This piece closes the lower end of a steel wall cabinet and lets the cables in. Measure from the middle of its underside at the wall: x right, y up, z out from the wall.

The cabinet's sides are 228 apart inside, and its back's inner face is at z 1. The side frames have their back at z 72 and front at z 73. Over the lowest 17 mm they stop at x ±100.5, so this piece must complete the frame there. It must also continue the lip round the door opening: lower edge at y 17, side lips' inner faces at x ±98, top at z 83. The joints are sealed and dressed before painting.

Three cables of up to 20 mm enter through blind rubber grommets with a 30 mm groove diameter, a 1 mm groove and 35 mm rims. Their centres are at x -51, 9 and 49, z 35, below the earth stud and breaker. Indoors, dry; 3,000 a year.

One laser-cut blank of 1 mm DC01 steel does both jobs: the panel closes the end, and its front edge folds up into frame and lip. The sheet thickness suits the grommets' 1 mm groove, and the same steel as the cabinet welds and coats with it.

The panel is 227.6 wide and ends at z 71.8, which leaves 0.2 mm at each side and under the side frames. That is enough to drop it in and little enough to weld. The folded frame is 200.6 wide, again 0.2 mm short of its neighbours at each side, and slits 1.5 mm wide beside it free the bend. The lip is narrowed to 195.6, so that its ends stay 0.2 mm inside the side lips' inner faces.

The three 30 mm holes leave at least 10 mm of sheet between them, so the 35 mm rims lie at least 5 mm apart. All are cut flat, well clear of the fold.

The model, in CadQuery:

```python
"""Floor."""

import cadquery as cq

T, BEND_R, SEAM, RELIEF = 1, 1, 0.2, 2.5
BEND = BEND_R + T
W = 230
DEPTH = 73
FRAME = 17
LIP = 10
GROMMET_XS, GROMMET_Z = (-51, 9, 49), 35
GROMMET_HOLE = 30


def make_roof():
    """Closes the body from y = 0 inward, and carries the frame and lip of its side."""
    frame_w = W - 2 * (FRAME - RELIEF + SEAM)
    panel = (
        cq.Workplane("XZ")
        .center(0, (DEPTH - SEAM) / 2)
        .rect(W - 2 * (T + SEAM), DEPTH - 2 * T - SEAM)
        .extrude(-T)
        .edges("|Y")
        .fillet(BEND_R)
    )
    notch = cq.Workplane(origin=(0, 0, DEPTH)).box(frame_w + 3 * T, 4 * T, 2 * (BEND + T))
    frame = (
        cq.Workplane("YZ")
        .moveTo(0, DEPTH - BEND - T)
        .lineTo(0, DEPTH - BEND)
        .tangentArcPoint((BEND, DEPTH), relative=False)
        .lineTo(FRAME - BEND, DEPTH)
        .tangentArcPoint((FRAME - T, DEPTH + BEND_R), relative=False)
        .lineTo(FRAME - T, DEPTH + LIP)
        .lineTo(FRAME, DEPTH + LIP)
        .lineTo(FRAME, DEPTH + BEND_R)
        .tangentArcPoint((FRAME - BEND, DEPTH - T), relative=False)
        .lineTo(BEND, DEPTH - T)
        .tangentArcPoint((T, DEPTH - BEND), relative=False)
        .lineTo(T, DEPTH - BEND - T)
        .close()
        .extrude(frame_w / 2, both=True)
    )
    # its lip goes between those of the body
    reliefs = (
        cq.Workplane(origin=(0, FRAME, DEPTH))
        .rarray(W, 1, 2, 1)
        .box(2 * (FRAME + SEAM), 2 * RELIEF, 2 * LIP)
    )
    return panel.cut(notch).union(frame).cut(reliefs)


grommet_holes = (
    cq.Workplane("XZ")
    .pushPoints([(x, GROMMET_Z) for x in GROMMET_XS])
    .circle(GROMMET_HOLE / 2)
    .extrude(-T)
)
floor = make_roof().cut(grommet_holes)

result = floor
```
